In a sorting robot a gearmotor tips the tray through a crank and a rod. This crank sits on a shaft end milled to a hexagon 13.97 mm across flats and carries the rod's ball on an M6 countersunk bolt, 20 mm from the shaft's axis. The bolt enters from behind, where a fixed stand lies only 0.5 mm away, and the rod runs in front. When parked, the crank rests against a fixed 6 mm pin, whose centre is then 22.4 mm out along the line from shaft to bolt and 11.8 mm to one side of it. Torque is 7 N m rated and 14 N m at peak, reversing, and play at the shaft would be heard at every stroke. Build 2,000 a year.

A reversing 14 N m would soon work a plain clamped bore loose, so the bore is a 14 mm hexagon. An M4 set screw through the hub's far side presses on one flat and takes out the last 0.03 mm.

The plate is 10 mm thick. The bolt's head sinks into a 13.5 mm countersink, flush with the rear face, and 6.25 mm of threaded hole remains ahead of it. The set screw sits at mid-thickness. A hub radius of 13 mm leaves 6 mm of thread above the hexagon's flat.

The pin's centre is 12 mm from the bolt's, so a tip radius of 9 mm meets its 3 mm radius just where tip and straight flank join. Straight flanks run from there to the hub.

The outline is laser-cut from S355 plate, then drilled, tapped and broached. Bending is slight at this depth; the thickness serves the screws.

The model, in CadQuery:

```python
"""Crank."""

import math
import cadquery as cq

SIDES = (-1, 1)
SINK = {4: 9, 6: 13.5}  # seats of ISO 10642 heads


def polar(centre, radius, angle):
    return centre[0] + radius * math.cos(math.radians(angle)), centre[1] + radius * math.sin(math.radians(angle))


THROW = 20
PIN_D = 6
CRANK_T = 10
CRANK_HUB_R = 13
CRANK_TIP_R = 9
CRANK_AF = 14
CRANK_FLANK = math.degrees(math.acos((CRANK_HUB_R - CRANK_TIP_R) / THROW))

hub, tip = ([polar(centre, radius, s * CRANK_FLANK) for s in SIDES] for centre, radius in (((0, 0), CRANK_HUB_R), ((THROW, 0), CRANK_TIP_R)))
hexagon = [polar((0, 0), CRANK_AF / 2 / math.cos(math.radians(30)), 30 + 60 * i) for i in range(6)]

crank = (
    cq.Workplane("XY")
    .moveTo(*hub[1])
    .threePointArc((-CRANK_HUB_R, 0), hub[0])
    .lineTo(*tip[0])
    .threePointArc((THROW + CRANK_TIP_R, 0), tip[1])
    .close()
    .polyline(hexagon)
    .close()
    .extrude(CRANK_T)
    .copyWorkplane(cq.Workplane("XY", origin=(THROW, 0, CRANK_T)))
    .cskHole(PIN_D, SINK[PIN_D], 90)
    .cut(cq.Workplane("YZ", origin=(0, 0, CRANK_T / 2)).circle(2).extrude(-CRANK_HUB_R))
)

result = crank
```
